A plug-in rectifier module is held together by two M6 bolts at one pole's potential, and this part keeps the head and upper shank of one bolt off a cast clamp bar at the other pole, with at least 3 mm through air. The bar's round pocket is 15.6 mm wide at its floor, with a 0.6 mm corner radius, and 16.9 mm at its mouth 15 mm up; from that floor, pierced by an 11 mm hole, a barrier sheet lies 15.5 mm up, an insulating sleeve of 7.5 mm outside diameter round the shank ends 1.5 mm down, and a bush on the sleeve ends 9 mm down. The bolt's head, 10 mm across and 6 mm high on a 12 × 1.6 mm washer, presses with 2.2 kN at up to 90 °C, where 0.1 mm of settling costs 7% of the force; 6,000 parts are needed a year.

The bolt's whole force passes through this insulator while it is hot, so I compression-mould it in BMC, a glass-filled thermoset that creeps less than a thermoplastic.

- The washer presses mostly inside the bar's 11 mm hole, and the bar supports the part outside it. The floor is therefore 4.8 mm thick: 2,200 / (π × 11 × 4.8) = 13 MPa in shear.
- A bare washer would stand only 2 mm from the pocket's wall. The cup's wall rises to the barrier, 3.1 mm above the head, so the air path over its rim exceeds 5 mm.
- Above the sleeve's end, the bare shank would be 2.5 mm from the hole's edge. A neck 8 mm long closes that gap and laps the sleeve by 6.5 mm.
- The neck's socket leaves 1.5 mm above the sleeve, and the neck ends 1 mm above the bush. The sleeve and its bush thus have 1 mm of end play, so the force goes into the bar.
- With the part centred, a 0.3 mm chamfer clears the pocket's corner radius.
- Walls are 1.3 to 1.4 mm, with at least 0.5° of draft; the bolt's hole is straight.

The model, in CadQuery:

```python
"""Insulating cup. Keeps a bolt's head off the upper bar; its neck laps the sleeve."""

from math import radians, tan
import cadquery as cq

M6_CLEAR = 6.4
CUP_D, CUP_H, CUP_BORE, CUP_FLOOR, NECK_D, NECK_L, CUP_DRAFT = 15, 15.5, 12.3, 4.8, 10.6, 8, 0.5
SLEEVE_D = 7.5


def turned(*profile):
    """A body of revolution through (radius, z)."""
    return cq.Workplane("XZ").polyline(profile).close().revolve(360, (0, 0), (0, 1))


rim, tip = (length * tan(radians(CUP_DRAFT)) for length in (CUP_H, NECK_L))
socket = SLEEVE_D / 2 + 0.15

result = turned((M6_CLEAR / 2, 0), (socket, 0), (socket + tip, -NECK_L), (NECK_D / 2 - tip, -NECK_L), (NECK_D / 2, 0),
                (CUP_D / 2 - 0.3, 0), (CUP_D / 2, 0.3), (CUP_D / 2 + rim, CUP_H), (CUP_BORE / 2 + rim, CUP_H),
                (CUP_BORE / 2, CUP_FLOOR), (M6_CLEAR / 2, CUP_FLOOR))
```
